A submersible hangs on its tow cable by a hook that must swing open freely when the crew let go, perhaps after months in salt water. This part is what the hook turns on.
- The hook is a steel plate 15.9 mm thick with a 38 mm hole, and has to stay midway between two side plates.
- The side plates' inner faces are 80.6 mm apart.
- A fixed stainless pin, 25.04 mm thick, runs across between them.
- The hook pulls square to the pin with 15 kN in service, and with 61 kN once in an overload.
- It swings through 30°.
- No greasing can be counted on.
- Two a year.

A bare 16 mm plate on that pin could wander 65 mm sideways and miss its catch. So the hub is a sleeve that nearly fills the gap: 79.6 mm long, with 1 mm of play in all. The hook is pressed on at its middle, over an outside of 38.06 mm, which grips by 0.06 mm.

Phosphor bronze runs on a stainless pin in sea water without grease and doesn't rust fast to it. The bore is 25.2 mm, so at least 0.1 mm of play remains once the hook's grip has closed it a little. Over the full length the bearing pressure is 15,000 / (25 × 79.6) = 7.5 MPa in service and about 31 MPa in the overload, mild for bronze that moves this seldom.

It is turned and bored in one chucking, so that bore and outside are true to each other. Small chamfers of 0.5 mm lead it into the hook and over the pin.

The part in FreeCAD (millimetres):

```python
"""Hook hub."""

import FreeCAD as App
import Part
from FreeCAD import Vector

T13 = 12.7
GIRDER_Y = 53
CHEEK_GAP = 2 * (GIRDER_Y - T13)
ROLLER_D = 38
ROLLER_BORE = 25.2


def section(*corners):
    """Half section of a round piece, from (radius, z) corners; a third number chamfers that corner."""
    points = [Vector(c[0], 0, c[1]) for c in corners]
    outline = []
    for i, c in enumerate(corners):
        p = points[i]
        if len(c) == 3:
            before = points[i - 1] - p
            after = points[(i + 1) % len(points)] - p
            outline.append(p + before.normalize() * c[2])
            outline.append(p + after.normalize() * c[2])
        else:
            outline.append(p)
    return Part.Face(Part.makePolygon(outline + outline[:1]))


def turned(*corners):
    return section(*corners).revolve(Vector(0, 0, 0), Vector(0, 0, 1), 360)


length = CHEEK_GAP - 1
grip = 0.06

bore, outside = ROLLER_BORE / 2, (ROLLER_D + grip) / 2

result = turned((bore, -length / 2, 0.5), (outside, -length / 2, 0.5), (outside, length / 2, 0.5), (bore, length / 2, 0.5))
Part.show(result)
```
